A floor conveyor's tube has an opening above one of its screw bearings, so that the bearing's bush can be changed in place. We need the cover for it, 150 a year.

The tube is 254 outside with a 3 mm wall, and lies level. The opening is in its top, 180 across in plan, and reaches 46.5° to each side of the top line. Four threaded M6 holes surround it. They lie 49° to either side of the top line, and 100 ahead of and behind the opening's centre.

A screw turns inside with 10 mm of clearance to the tube's bore, so nothing may project more than 5 mm inward. The cover must come off only with a tool. It has to keep rain and falling granules out and stirred-up granules in. It carries no other load. Fertilizer and wash water reach both faces.

The simplest cover that stays clear of the screw is a curved plate lying on the outside of the tube. I roll it from 3 mm 304 stainless to an inside radius of 127.1. That is 0.1 over the tube's own radius, so it seats without springing.

It spans 110° and is 240 long. This overlaps the opening by 8.5°, or 19 mm, along each side and by 30 at each end. Granules have no straight way out.

The four holes are 7 mm for the M6 screws, which allows for small errors in rolling. They sit 6° from the side edges, about 13 mm, and 20 from the ends.

There is no hinge or quick catch: with a turning screw underneath, a spanner should be needed. The blank and its holes are laser-cut flat and then rolled.

CAD program (CadQuery, mm):

```python
"""Hatch lid. The tube's axis is z, and one end of the lid is at z = 0.

The tube's top line lies 55 degrees round from x toward y, and the opening's centre is at z = 120.
"""

import cadquery as cq

TUBE = 254
LID_T = 3
LID_BOLT = 6
HATCH_LID = (TUBE / 2, 240, 110)


def curved(radius, length, arc, t):
    """Plate rolled about z to this inside radius, from the x axis round."""
    return (
        cq.Workplane("XZ")
        .moveTo(radius + t / 2, length / 2)
        .rect(t, length)
        .revolve(arc, (0, 0, 0), (0, 1, 0))
    )


LID_PLAY, LID_EDGE, LID_END = 0.1, 6, 20  # the bolts stand LID_EDGE degrees in from the sides


def curved_lid(radius, length, arc):
    lid = curved(radius + LID_PLAY, length, arc, LID_T)
    bolts = (
        cq.Workplane("YZ", origin=(radius, 0, 0))
        .pushPoints([(0, LID_END), (0, length - LID_END)])
        .circle((LID_BOLT + 1) / 2)
        .extrude(2 * LID_T, both=True)
    )
    for a in (LID_EDGE, arc - LID_EDGE):
        lid = lid.cut(bolts.rotate((0, 0, 0), (0, 0, 1), a))
    return lid


result = curved_lid(*HATCH_LID)
```
